Each of the two large roll joints of a robot arm shows a plain black band. It is the shell of the drive and holds everything in line. z is measured from the face of the link before it, to which the drive's output hub is screwed; the shell turns with the next link.
- Outside 80 mm, to match the links; a pale ring, 4 mm wide, covers the front from z = 0.5. The next link's face is at z = 41, with a 1 mm O-ring between.
- Lip seal of 52 mm outside, z = 0.5 to 4.5. Crossed roller bearing, 56 × 8, from z = 4.5.
- Behind the bearing, a stack of gear and motor flanges, 70 mm across, from z = 12.5 to 30.7.
- On a 62 mm circle, in turn: six M3 × 25 screws from behind, which clamp the stack, and six M3 tie screws from the front into the next link, tightened to 1 N m. No head may stand above the front.
- Peak torque 36 N m.
- 1,600 a year.

Seal, bearing and gear must run true to each other, so all their seats are turned in one chucking, from 6061 tube. The bores step up from front to rear: 52, 56, 70 and 74 mm.

The bearing's seat stops at z = 12.2, and the ring stands 0.3 mm proud. The stack therefore clamps the ring itself, not the housing. The M3 × 25 screws reach 6.5 mm into threads in the front wall.

The tie screws' heads lie in 6.5 mm counterbores, with 1.75 mm left to the seal's bore. At 1 N m six of them pull with about 6 × 1.7 = 10 kN. On the rear rim, 39 mm from the axis, friction of 0.15 then carries 58 N m, above the 36.

A rebate in that rim, 1.5 mm wide and 0.75 mm deep, takes the O-ring. The front is stepped down to 75.9 mm for the pale ring.

The part in FreeCAD (millimetres):

```python
"""Large roll housing."""

import math

import FreeCAD as App
import Part
from FreeCAD import Vector

METRIC = {
    3: dict(clear=3.4, counterbore=6.5),
}
SEAM_GAP = 0.5
RING_WIDTH, RING_WALL = 4, 2
REBATE = dict(width=1.5, depth=0.75)  # for the O-ring between a housing and its link
LEAD_IN = 0.4
NIP = 0.3  # hub and housing end short of the output bearing's rings, so that the rings themselves are clamped
CLAMP = dict(lip=1.2)  # the clamp disc screws onto the hub
SEAL_PLATE = dict(rim=1.5)  # between gear and motor; it carries the sealed front bearing

LARGE = dict(
    d=80, length=41, bearing=(40, 56, 8), bearing_start=4.5, seal=(45, 52), band_bore=74,
    gear_d=70, gear_length=14,
    bolt=3, bolts=6, bolt_angle=0, bolt_circle=62, tie_seat=3.6, cup_flange=1.5)


def bearing_end(size):
    return size["bearing_start"] + size["bearing"][2]


def flange_end(size):
    hub_end = bearing_end(size) + CLAMP["lip"]
    gear_end = hub_end + size["gear_length"]
    cup_start = gear_end + SEAL_PLATE["rim"]
    return cup_start + size["cup_flange"]


def broken(points):
    """A turned outline of (r, z) or (r, z, chamfer), with its chamfers put in."""
    out = []
    for k, point in enumerate(points):
        if len(point) == 2:
            out.append(point)
            continue
        for other in (points[k - 1], points[(k + 1) % len(points)]):
            share = point[2] / math.dist(point[:2], other[:2])
            out.append((point[0] + (other[0] - point[0]) * share, point[1] + (other[1] - point[1]) * share))
    return out


def spun(points):
    """The solid that an outline of (r, z) sweeps about z."""
    corners = [Vector(r, 0, z) for r, z in broken(points)]
    profile = Part.Face(Part.makePolygon(corners + corners[:1]))
    return profile.revolve(Vector(0, 0, 0), Vector(0, 0, 1), 360)


def on_circle(d, angles):
    return [Vector(d / 2 * math.cos(math.radians(a)), d / 2 * math.sin(math.radians(a)), 0) for a in angles]


def tie_bolts(size):
    return on_circle(size["bolt_circle"], [size["bolt_angle"] + 360 / size["bolts"] * k for k in range(size["bolts"])])


def gear_screws(size):
    return on_circle(size["bolt_circle"], [size["bolt_angle"] + 360 / size["bolts"] * (k + 0.5) for k in range(size["bolts"])])


def holes(piece, points, d, depth):
    """Cuts the same hole at each of the points, in the piece that is being built."""
    return piece.cut([Part.makeCylinder(d / 2, depth, point) for point in points])


def housing_outside(size):
    r = size["d"] / 2
    seat, step = r - RING_WALL - 0.05, SEAM_GAP + RING_WIDTH
    return [(seat, SEAM_GAP, LEAD_IN), (seat, step), (r, step), (r, size["length"], 0.3)]


def housing_inside(size):
    band, gear, seat, seal = size["band_bore"] / 2, size["gear_d"] / 2, size["bearing"][1] / 2, size["seal"][1] / 2
    end, rebate, floor, mouth = size["length"], band + REBATE["width"], bearing_end(size) - NIP, flange_end(size) + LEAD_IN
    return [(rebate, end), (rebate, end - REBATE["depth"]), (band, end - REBATE["depth"]), (band, mouth), (gear, mouth, LEAD_IN), (gear, floor), (seat, floor, 0.3),
            (seat, size["bearing_start"]), (seal, size["bearing_start"]), (seal, SEAM_GAP, 0.3)]


def make_housing(size):
    """The visible band of a joint."""
    housing = spun(housing_outside(size) + housing_inside(size))
    housing = holes(housing, tie_bolts(size), METRIC[size["bolt"]]["clear"], bearing_end(size))
    housing = holes(housing, tie_bolts(size), METRIC[size["bolt"]]["counterbore"], size["tie_seat"])
    housing = holes(housing, gear_screws(size), size["bolt"], bearing_end(size))
    return housing


result = make_housing(LARGE)
Part.show(result)
```
